- Job: carries one finger of a pneumatic gripper and slides 2 mm along X in an aluminium body. Heights count from the finger face, lengths from the inner end.
- Guide: channel 10.3 mm wide, roof at 13.5; three grooves a side at heights 4.2, 7.3 and 10.4, 15 mm over their bottoms, 0.6 mm wide there, 17° flanks. Flanks between two grooves guide only beyond 6.75 mm from the centre plane; nearer in they are cut back 0.1 mm. It is hard anodised and gauged one by one. The body ends at 32.2.
- Drive: a wedge moving upright, with a T-slide 24° outward from vertical, 7.9 mm wide and 2.8 thick on a 4 mm web. Closed, its inner face lies 6.6 mm, square to the ramp, from a point at length −0.3, height 14.8. The wedge's core ends at 3.8 mm from that point.
- Cover: top at height 2.2, from the inner end to length 11.1.
- Finger: two M3 at lengths 15.5 and 27.5, with 5 H7 seats.
- Load: 190 N at the tip of a 50 mm finger, 500 N pull, 5 million cycles.
- 2,000 a year.

The long finger tilts the jaw, so I use nearly all the length there is: 31.5 mm, which still ends inside the body when closed. Three ribs a side share the load. They are 2.3 mm high with tips 0.7 mm wide, and their ends are bevelled so that they do not dig into the softer body.

Millions of strokes call for a hard face. I mill 16MnCr5, case-harden it and grind the ribs to the gauged body, to leave 0.01 mm of play. Between the ribs the wheel reaches only the outer 0.55 mm of each flank; the body is cut back to clear the rest. Bar stock and one fixture suit both jaws, as they are the same piece turned round.

The T-slot is 8.2 mm wide with a 4.4 mm neck, and clears the slide by 0.02 mm on each ramp face. Its hooks are about 2.5 mm thick. Only 0.9 mm of side wall remains between the ribs; that is the thin spot.

The inner 11.5 mm is cut back 2.4 mm to pass the cover with 0.2 mm of air. The finger threads end 8 mm deep, below their seats.

The part in CadQuery (millimetres):

```python
"""Base jaw."""

from math import cos, radians, tan
import cadquery as cq

PITCH = {2: 0.4, 3: 0.5, 4: 0.7, 5: 0.8}
DRILL_POINT = 140
LEAD_IN = 0.3  # chamfer where a piece is fed in
RIB_Z, RIB_PITCH = 6.3, 3.1
RIB_H, RIB_TIP, RIB_FLANK = 2.3, 0.7, 17
RIB_LEVELS = [RIB_Z + k * RIB_PITCH for k in (-1, 0, 1)]
JAW_L, JAW_W, JAW_H = 31.5, 10, 13.4
JAW_PROUD = 1
JAW_X = 0.3  # from the centre, closed
PAD_X, PAD_H = 11.5, 2.4
RIB_BEVEL = 1.3
FINGER_XS = (15.5, 27.5)
FINGER_HOLE, FINGER_SEAT_D, FINGER_SEAT_DEPTH = (3, 8, 10), 5, 2.5  # M3 with a 5 H7 centring seat
T_SLOT_W, T_NECK_W = 8.2, 4.4
RAMP_PLAY, HOOK_GAP = 0.02, 0.3
RAMP = 24  # degrees from the piston axis
CORE_FACE, GROOVE_W, SLIDE_T = 3.8, 2.8, 2.8  # square to the ramps
HOOK_FACE = CORE_FACE + GROOVE_W
PUSH_FACE = HOOK_FACE + SLIDE_T
WEDGE_Z = 13.8


def tap_drill(d):
    return d - PITCH[d]


def drill_tip(d):
    return d / 2 / tan(radians(DRILL_POINT / 2))


def cut_corners(length, width, dx, dy):
    """A rectangle with bevelled corners, clockwise."""
    x, y = length / 2, width / 2
    return [(dx - x, y), (x - dx, y), (x, y - dy), (x, dy - y), (x - dx, -y), (dx - x, -y), (-x, dy - y), (-x, y - dy)]


def rib_half(y):
    """Half a rib's thickness at y from the centre plane."""
    return RIB_TIP / 2 + (JAW_W / 2 + RIB_H - y) * tan(radians(RIB_FLANK))


def toothed(core, over, bottom, top, lift=0):
    """The section of the guide: a core with three trapezoid ribs a side."""
    root, tip = core / 2, over / 2
    side = [(root, bottom)]
    for z in RIB_LEVELS:
        side += [
            (root, z + lift - rib_half(root)),
            (tip, z + lift - rib_half(tip)),
            (tip, z + lift + rib_half(tip)),
            (root, z + lift + rib_half(root)),
        ]
    side.append((root, top))
    return side + [(-y, z) for y, z in reversed(side)]


def ramp_x(face, z):
    """Where a ramp face, `face` from the wedge's origin, passes the wedge's height z."""
    return face / cos(radians(RAMP)) + z * tan(radians(RAMP))


def ramp_band(inner, outer, bottom, top):
    """The strip between two ramp faces."""
    corners = ((inner, bottom), (outer, bottom), (outer, top), (inner, top))
    return [(ramp_x(face, z), z) for face, z in corners]


wedge_z = JAW_PROUD + WEDGE_Z

# Ribbed bar, stepped down to pass the cover
jaw_plan = (
    cq.Workplane("XY", origin=(JAW_L / 2, 0, 0))
    .polyline(cut_corners(JAW_L, JAW_W + 2 * RIB_H, RIB_BEVEL, RIB_H))
    .close()
    .extrude(JAW_H)
)
pad = cq.Workplane("XY").box(PAD_X, JAW_W, PAD_H, centered=(False, True, False))
jaw = (
    cq.Workplane("YZ")
    .polyline(toothed(JAW_W, JAW_W + 2 * RIB_H, 0, JAW_H, lift=JAW_PROUD))
    .close()
    .extrude(JAW_L)
    .intersect(jaw_plan)
    .cut(pad)
)

# Slanted T-slot: room for the wedge's core, the neck between the hooks, the way for its slide
bands = (
    (-PUSH_FACE, CORE_FACE + HOOK_GAP, T_SLOT_W),
    (CORE_FACE, HOOK_FACE, T_NECK_W),
    (HOOK_FACE - RAMP_PLAY, PUSH_FACE + RAMP_PLAY, T_SLOT_W),
)
for inner, outer, width in bands:
    band = (
        cq.Workplane("XZ", origin=(-JAW_X, 0, wedge_z))
        .polyline(ramp_band(inner, outer, -wedge_z, 0))
        .close()
        .extrude(width / 2, both=True)
    )
    jaw = jaw.cut(band)

# Finger screws
thread_d, thread_depth, drilled = FINGER_HOLE
drill_d = tap_drill(thread_d)
finger_hole = (
    cq.Workplane("XZ")
    .polyline([
        (0, 0),
        (FINGER_SEAT_D / 2 + LEAD_IN, 0),
        (FINGER_SEAT_D / 2, LEAD_IN),
        (FINGER_SEAT_D / 2, FINGER_SEAT_DEPTH),
        (thread_d / 2, FINGER_SEAT_DEPTH),
        (thread_d / 2, thread_depth),
        (drill_d / 2, thread_depth),
        (drill_d / 2, drilled),
        (0, drilled + drill_tip(drill_d)),
    ])
    .close()
    .revolve(360, (0, 0, 0), (0, 1, 0))
)
for x in FINGER_XS:
    jaw = jaw.cut(finger_hole.translate((x, 0, 0)))

result = jaw
```
